In a two-stage planetary reducer, this part collects the torque of three first-stage planets and passes it to the second stage's sun gear. It turns at 530 rpm in grease and has no bearing of its own.

- Datum: the face toward the planets, z = 0.
- Three planet pins stand on a radius of 15.75 mm, 120 degrees apart. Each has a shoulder that seats on z = 0 and a hardened spigot, 5.02 mm across and 4 mm long.
- The middle of a planet's load lies 5.1 mm in front of the datum.
- The sun has 18 teeth of module 0.7, 20 degrees. At its end they are turned down to 13 mm over a length of 4.5 mm, up to a shoulder, and serve as its spline.
- The part goes in through a toothed ring, 49.2 mm across the tips. The next stage begins at z = 5.
- Peak torque: 14 N m.
- Yearly need: 600.

A plain disc is enough: 44 mm across and 4.5 mm thick. The thickness matches the sun's spline and leaves 0.5 mm to the next stage. The diameter leaves 3.75 mm of metal outside the pin holes and passes the ring by 2.6 mm all round.

At 14 N m each pin takes 14,000 / (3 × 15.75) = 296 N, on a lever of 5.1 mm. The holes must keep their grip under that bending, so the disc is 42CrMo4, bought quenched and tempered. It is turned from bar, and the three 5 mm holes are reamed for a press fit of 0.02 mm.

The middle is broached to the form of the sun's own teeth, so the sun needs no separate spline. The teeth overlap by 0.55 mm over 4.5 mm. If all 18 share the load, their flanks bear about 50 MPa. The form has a little play, so disc and sun can settle between the planets.

The part in build123d (millimetres):

```python
"""Planet carrier."""

import math
from build123d import *

LEAD_IN = 0.5
HK0608 = (6, 10, 8)
MODULE, PRESSURE_ANGLE, BACKLASH = 0.7, 20, 0.05
SUN_TEETH, PLANET_TEETH, PLANETS = 18, 27, 3
PLANET_R = MODULE * (SUN_TEETH + PLANET_TEETH) / 2
DISC_D, DISC_T = 44, 4.5
PIN_SHOULDER = 0.5
PIN_HOLE_D = HK0608[0] - 2 * PIN_SHOULDER
SUN_SEAT_D, SUN_SPLINE_D = 11.9, 13  # the second sun's own teeth, shortened up to a shoulder, are its spline in the first carrier
SIDES = (1, -1)
DISC_OUTLINE = [(SUN_SEAT_D, 0), (DISC_D, 0, LEAD_IN), (DISC_D, DISC_T, LEAD_IN), (SUN_SEAT_D, DISC_T)]


def polar(radius, angle):
    return radius * math.cos(math.radians(angle)), radius * math.sin(math.radians(angle))


def circle_of(radius, count, start=0):
    return [polar(radius, start + k * 360 / count) for k in range(count)]


PIN_HOLES = circle_of(PLANET_R, PLANETS)


def corners(outline):
    """The (radius, z) points of an outline, with its chamfers worked in."""
    points = [Vector(p[0] / 2, p[1]) for p in outline]
    result = []
    for k, (point, given) in enumerate(zip(points, outline)):
        neighbours = (points[k - 1], points[(k + 1) % len(points)])
        result += [point + (other - point).normalized() * given[2] for other in neighbours] if len(given) > 2 else [point]
    return [(p.X, p.Y) for p in result]


def half_section(outline):
    with BuildSketch(Plane.XZ) as section:
        with BuildLine():
            Polyline(corners(outline), close=True)
        make_face()
    return section.sketch


def flank(teeth, root_d, tip_d, thinner, steps):
    """(radius, half the tooth's angle) up an involute flank, for a tooth that is so much thinner at its pitch circle."""
    pitch_r = MODULE * teeth / 2
    base_r = pitch_r * math.cos(math.radians(PRESSURE_ANGLE))
    involute = lambda r: math.tan(math.acos(base_r / r)) - math.acos(base_r / r)
    start = max(base_r, root_d / 2)
    radii = [start + (tip_d / 2 - start) * k / steps for k in range(steps + 1)]
    return [(r, math.degrees((math.pi * MODULE / 2 - thinner) / 2 / pitch_r + involute(pitch_r) - involute(r))) for r in radii]


SUN_SEAT_FORM = (SUN_TEETH, SUN_SEAT_D, SUN_SPLINE_D + 0.2, -BACKLASH)  # the toothed room for the sun's spline, with its play


def gear_sketch(teeth, root_d, tip_d, thinner):
    """An involute gear with a tooth on +X."""
    points = flank(teeth, root_d, tip_d, thinner, 2)
    (foot_r, foot), (_, tip) = points[0], points[-1]
    with BuildLine() as tooth:
        for side in SIDES:
            ThreePointArc([polar(r, side * half) for r, half in points])
            if foot_r > root_d / 2:
                Line(polar(root_d / 2, side * foot), polar(foot_r, side * foot))
        Line(polar(tip_d / 2, -tip), polar(tip_d / 2, tip))
        Line(polar(root_d / 2, foot), polar(root_d / 2, 360 / teeth - foot))
    with BuildSketch() as gear:
        make_face([Rot(0, 0, k * 360 / teeth) * edge for k in range(teeth) for edge in tooth.edges()])
    return gear.sketch


with BuildPart() as disc:
    revolve(half_section(DISC_OUTLINE), Axis.Z)
    extrude(gear_sketch(*SUN_SEAT_FORM), DISC_T, dir=(0, 0, 1), mode=Mode.SUBTRACT)
    with Locations(PIN_HOLES):
        Hole(PIN_HOLE_D / 2)

result = disc.part
```
